A drone's outer wing panels slide off for transport. Both sides of each joint need an end rib, and the same part must serve all four places: 120 a year.

In the rib's plane, y runs aft from the leading edge and z up from the chord line. The wing has a 240 mm chord, is 38 mm thick and has 1 mm skins. A rear web's front face lies at y 190.

Passing through the joint:
- a 20 mm square tube with R3 corners, at y 95, z 4.6, which carries the lift
- an 8 mm dowel at y 165, z 2.8, bonded into one side and sliding into the other
- a connector, 23 mm along y and 8 mm high, at y 126, z 4, bonded in on each side

The air twists the panel about the tube with up to 4 N m, which must cross here. The skins are bonded to the rib's edge.

The tube takes the lift, so the rib's task is to hold the dowel and keep the section's shape. Flat birch plywood, 6 mm thick, laser-cut and varnished, does both and glues well to the skins.

The dowel is 70 mm from the tube, so 4 N m puts 57 N on it. Over 8 x 6 mm that is 1.2 MPa, which plywood bears easily.

All openings come from one cut, so mating ribs match. The tube's window is 20.3 x 20.5 mm. The dowel's hole is 8.3 mm, loose enough to slide in one rib and to leave a glue line in the other. The connector's window is 23.3 x 8.3 mm, so the plugs line up as the panel slides home.

The outline stays about 1.2 mm or more inside the wing's surface, for skin and glue, and ends at the rear web. A slot of 56 x 18 mm in the front part takes out weight.

CAD program (CadQuery, mm):

```python
"""Root rib, drawn flat: the program's x is the brief's y (aft), its y is the brief's z (up), and the thickness is centred on its z = 0."""

import math
import cadquery as cq

SKIN = 1
SEAM = 0.09
RIB_LINING, RIB_SHIFT = SKIN + 0.26, (0.65, -0.015)  # a rib sits aft, in the wedge of the skins
CHORD = 240
ROOT_THICK = 38.4
PANEL = 1450
TIP_CHORD = 130
TIP_THICK = 22
UPPER_SHARE = 0.62  # of the thickness, above the chord plane
SKIN_END = 198
END_THICK = 15
SPAR_Y = 95
DOWEL_Y = 165
DOWEL_Z = 2.8
DOWEL_D = 8
JOINER = 20
JOINER_R = 3
JOINER_Z = 4.6
WEB_W = 8
ROOT_RIB_T = 6
SERVO_WAY = (120.5, 4)
WING_PLUG = (13, 23, 8)
WING_PLUG_Y = 126


def naca(u):
    """Thickness of a four-digit NACA section at u of its chord, as a share of the greatest."""
    return 10 * (0.2969 * math.sqrt(u) - 0.126 * u - 0.3516 * u ** 2 + 0.2843 * u ** 3 - 0.1036 * u ** 4)


def wing_line(x, face, inset=0.0):
    """(y, z) from the nose to the rear web, on the upper (1) or lower (-1) face, x out along a panel."""
    share, ends = UPPER_SHARE if face > 0 else UPPER_SHARE - 1, []
    for chord, thick in ((CHORD, ROOT_THICK), (TIP_CHORD, TIP_THICK)):
        last = 1 - (CHORD - SKIN_END) / chord

        def at(t):
            return cq.Vector(
                CHORD - chord + chord * last * t * t,
                share * (thick * naca(last * t * t) + (END_THICK - thick * naca(last)) * t * t),
            )

        points = [cq.Vector(CHORD - chord + inset, face * SEAM)]
        for k in range(1, 17):
            way = (at(k / 16 + 0.001) - at(k / 16 - 0.001)).normalized()
            if k < 16:
                shift = cq.Vector(way.y, -way.x) * (face * inset)
            else:
                shift = cq.Vector(0, -face * inset / way.x)
            points.append(at(k / 16) + shift)
        ends.append(points)
    return [(a + (b - a) * (x / PANEL)).toTuple()[:2] for a, b in zip(*ends)]


def wing_outline(x, inset=0.0):
    """Points of the whole section in (y, z), from the rear web round the nose and back."""
    upper, lower = wing_line(x, 1, inset), wing_line(x, -1, inset)
    return [*upper[:0:-1], (upper[0][0], 0), *lower[1:]]


outline = wing_outline(1 + (ROOT_RIB_T + 4) / 2, RIB_LINING)

rib = (
    cq.Workplane("XY", origin=(*RIB_SHIFT, 0))
    .spline(outline, parameters=list(range(len(outline))))
    .close()
    .extrude(ROOT_RIB_T / 2, both=True)
    .intersect(
        cq.Workplane("XY").box(SKIN_END - WEB_W, 80, 2 * ROOT_RIB_T, centered=(False, True, True))
    )
)

joiner_hole = (
    cq.Workplane("XY", origin=(SPAR_Y, JOINER_Z, 0))
    .box(JOINER + 0.3, JOINER + 0.5, 2 * ROOT_RIB_T)
    .edges("|Z")
    .fillet(JOINER_R)
)
dowel_hole = (
    cq.Workplane("XY", origin=(DOWEL_Y, DOWEL_Z, 0))
    .circle(DOWEL_D / 2 + 0.15)
    .extrude(ROOT_RIB_T, both=True)
)
nose_slot = cq.Workplane("XY", origin=(45, 4, 0)).slot2D(56, 18).extrude(ROOT_RIB_T, both=True)
plug_hole = cq.Workplane("XY", origin=(WING_PLUG_Y, SERVO_WAY[1], 0)).box(
    WING_PLUG[1] + 0.3, WING_PLUG[2] + 0.3, 2 * ROOT_RIB_T
)

result = rib.cut(joiner_hole).cut(dowel_hole).cut(nose_slot).cut(plug_hole)
```
